- Purpose: the fixed wall in a small rotary hydraulic actuator, which pans a robot's wrist. Oil pushes between this wall and a moving vane.
- Chamber: bore 70 mm, rotor hub 30 mm, end plates 25 mm apart. The plates can take the reaction.
- The vane is 19 mm thick. It must swing 90° each way from the point opposite, and may come to rest on this part soon after.
- A 3 mm oil drilling breaks into the bore on each side, about 19 mm from the part's middle plane.
- A frame seal of 2 × 2 mm section goes all round it, squeezed by 10%.
- Load: 16 MPa on either side, 8 kN in all.
- Quantity: 12 a year.

The swing sets the outline. I cut the rear faces to the vane's own position at 93°, so it lands flat, 3° past its working range. The block is 34 mm across, and fills the ring from hub to bore and from plate to plate with 0.1 mm of play.

Two 5 mm dowels run through it into both end plates, 7 mm either side of the middle. They have four shear planes, so 8 kN puts 2 kN on each, or 102 MPa. That holds while the vane is free. Once 16 MPa presses the vane onto a rear face, it pushes the block outward with 200 N m / 14.6 mm = 14 kN, some 14 mm off the middle. The nearer dowel can then take about 20 kN, or 500 MPa in its two planes, before the block has moved 0.1 mm and leans on the bore. Soft pins would give way, so the dowels must be hardened ones, which shear at about 1000 MPa. The seal's groove, 2.5 mm wide, passes between them with 3.2 mm of metal on each side.

Ductile iron is strong enough for a block that is mainly compressed, and it mills cleanly. Profile and dowel holes are cut on end in one set-up; then the faces are brought to width and the groove is cut round.

The part in build123d (millimetres):

```python
"""Yaw barrier."""

import math
from typing import NamedTuple
from build123d import *

DOWN = (0, 0, -1)
DRILL_POINT = 118


class RotarySeal(NamedTuple):
    """A hard, low-friction cap that slides on the shaft, over an O-ring that stands still, in an ISO 7425-2 groove."""

    width: float
    depth: float
    cap: float
    cord: float


LIGHT_SEAL, HEAVY_SEAL = RotarySeal(2.2, 2.45, 1, 1.78), RotarySeal(3.2, 3.75, 1.6, 2.62)
PRESS_FIT = 0.02  # k5 on a journal, N7 in a seat


class Bearing(NamedTuple):
    name: str
    bore: float
    outside: float
    width: float
    grams: float
    cage: float = 0  # how far a tapered bearing's cage stands out past the back of its cup
    room: float = 1  # left free on that side

    journal = property(lambda b: b.bore + PRESS_FIT)
    seat = property(lambda b: b.outside - PRESS_FIT)


NCF2914 = Bearing("cylindrical roller bearing NCF 2914, 70 x 100 x 19", 70, 100, 19, 480)
T32014 = Bearing("tapered roller bearing 32014, 70 x 110 x 25", 70, 110, 25, 840, 2, 5)
NJ1005 = Bearing("cylindrical roller bearing NJ 1005, 25 x 47 x 12", 25, 47, 12, 90)


def polar(radius, angle, *z):
    return (radius * math.cos(math.radians(angle)), radius * math.sin(math.radians(angle)), *z)


def point(place, *xyz):
    return tuple((place * Pos(*xyz)).position)


def way(place, *xyz):
    return tuple(((place * Pos(*xyz)).position - place.position).normalized())


class Drilling(NamedTuple):
    """A hole from `at` along `along`. depth is that of the full diameter; sink is a counterbore (diameter, depth)."""

    at: tuple
    along: tuple
    d: float
    depth: float
    through: bool = False
    thread: float = 0
    pitch: float = 0
    thread_depth: float = 0
    reamed: bool = False
    sink: tuple = (0, 0)

    def moved(self, place):
        return self._replace(at=point(place, *self.at), along=way(place, *self.along))


def reamed(at, along, d, depth, through=False):
    return Drilling(at, along, d, depth, through, reamed=True)


REAM_STOCK, REAM_RUN_ON, LEAD_IN = 0.1, 1, 0.4


def hole_cutter(hole):
    """The room that a drilled, tapped, reamed or counterbored hole takes."""
    steps = [(d / 2, depth) for d, depth in (hole.sink, (hole.thread, hole.thread_depth), (hole.d, hole.depth)) if d]
    if hole.reamed and not hole.through:
        steps.append(((hole.d - REAM_STOCK) / 2, hole.depth + REAM_RUN_ON))
    corners, reached = [(0, 0)], 0
    for radius, depth in steps:
        if depth > reached:
            corners, reached = corners + [(radius, reached), (radius, depth)], depth
    if hole.reamed:
        corners[1:2] = [(hole.d / 2 + LEAD_IN, 0), (hole.d / 2, LEAD_IN)]
    corners.append((0, reached + (0 if hole.through else corners[-1][0] / math.tan(math.radians(DRILL_POINT / 2)))))
    half = Face(Wire.make_polygon([(r, 0, z) for r, z in corners]))
    return Plane(hole.at, z_dir=hole.along) * Solid.revolve(half, 360, Axis.Z)


def drill(holes):
    """Takes holes out of the part that is being built."""
    if holes:
        add([hole_cutter(hole) for hole in holes], mode=Mode.SUBTRACT)


class Unit(NamedTuple):
    """A single-vane actuator about z, its middle at z = 0 and its barrier on +x."""

    bore: float
    hub: float
    width: float
    stator: float  # half the stator's length; the end plates' spigots fill it down to the width
    flange: float
    outside: float
    bolt_circle: float
    bearing: Bearing
    cord: float
    seal: float  # square section of the frames that seal vane and barrier
    vane: float  # its thickness
    floor: float  # of its pocket in the rotor, from the axis
    corner: float  # of that pocket
    vane_screw: tuple  # size, length, distance of the two rows from the seal, places along the axis
    barrier: float  # half its width
    dowel: tuple  # diameter, length, x, y
    travel: float  # each way, until the vane meets the barrier
    cover: tuple = ()  # a wrist unit's end plate: number of screws, angle of the first, their length, angle of the dowel
    boss: float = 0  # pilot on each end plate
    rotary: RotarySeal = LIGHT_SEAL

    face = property(lambda u: u.stator + u.flange)
    shoulder = property(lambda u: u.face + u.boss - u.bearing.width - (T32014.room if u.boss else 0))
    land = property(lambda u: u.shoulder - u.bearing.room)  # the plate is relieved under the bearing's inner ring and cage
    corner_floor = property(lambda u: u.width / 2 + CORNER_SEAL[1])
    running_width = property(lambda u: u.width - 2 * SIDE_PLAY)  # of vane and barrier
    groove_width = property(lambda u: 1.25 * u.seal)
    groove_depth = property(lambda u: (1 - SEAL_SQUEEZE) * u.seal)  # from the face that the seal presses on

    def torque(self, mpa):
        return round(mpa * self.width * (self.bore**2 - self.hub**2) / 8000)


LARGE = Unit(180, 80, 60, 40, 30, 230, 215, NCF2914, 3, 3, 54, 20, 5.5, (10, 60, 16.5, (-19, 0, 19)), 28, (12, 80, 66, 16), 130, boss=4, rotary=HEAVY_SEAL)
YAW = Unit(70, 30, 25, 35, 12.5, 100, 85, NJ1005, 2, 2, 19, 7, 2.5, (3, 25, 5.5, (-8, 0, 8)), 17, (5, 35, 24, 7), 93, (8, 22.5, 20, 135))
LARGE_LIMITED = LARGE._replace(barrier=LARGE.bore, travel=55)
WING_RELIEF = 6  # the shoulder's barrier has wings that fill the unswept chamber; the oil passes over them
SIDE_PLAY = 0.1
SEAL_SQUEEZE = 0.1
CORNER_SEAL = (2, 2.5)


def seal_outline(unit, foot):
    """A frame from x = foot to the bore and from plate to plate, larger all round by its squeeze."""
    window = (unit.bore / 2 - foot - 2 * unit.groove_depth, unit.width - 2 * unit.groove_depth)
    with BuildSketch() as side:
        with Locations(((unit.bore / 2 + foot) / 2, 0)):
            Rectangle(*[size + 2 * unit.seal for size in window])
            Rectangle(*window, mode=Mode.SUBTRACT)
    return side.sketch


def seal_groove(unit, foot):
    """Cuts the groove all round the vane or barrier that is being built."""
    extrude(Plane.XZ * seal_outline(unit, foot), unit.groove_width / 2, both=True, mode=Mode.SUBTRACT)


def barrier_outline(unit):
    """What the vane's sweep leaves of the chamber's ring."""
    stop = 180 - unit.travel
    with BuildSketch() as sketch:
        Circle(unit.bore / 2 - SIDE_PLAY)
        Circle(unit.hub / 2 + SIDE_PLAY, mode=Mode.SUBTRACT)
        Rectangle(2 * unit.bore, 2 * unit.barrier, mode=Mode.INTERSECT)
        Polygon((0, 0), *[polar(unit.bore, stop + k * unit.travel / 2) for k in range(5)], align=None, mode=Mode.SUBTRACT)
        with Locations(Rot(0, 0, stop), Rot(0, 0, -stop)):
            Rectangle(unit.bore, unit.vane, align=(Align.MIN, Align.CENTER), mode=Mode.SUBTRACT)
    return sketch.sketch


def barrier_holes(unit):
    d, _, x, y = unit.dowel
    return [reamed((x, side * y, unit.running_width / 2), DOWN, d, unit.running_width, through=True) for side in (-1, 1)]


def wing_relief(side):
    with BuildSketch(Plane.XY.offset(LARGE.running_width / 2)) as top:
        with Locations((0, side * (LARGE.barrier + LARGE.hub / 2))):
            Rectangle(LARGE.outside, LARGE.hub)
    return top.sketch


unit = YAW

with BuildPart() as piece:
    extrude(barrier_outline(unit), unit.running_width / 2, both=True)
    if unit is LARGE_LIMITED:
        for side in (-1, 1):
            extrude(wing_relief(side), WING_RELIEF, dir=DOWN, mode=Mode.SUBTRACT)
    seal_groove(unit, unit.hub / 2)
    drill(barrier_holes(unit))

result = piece.part
```
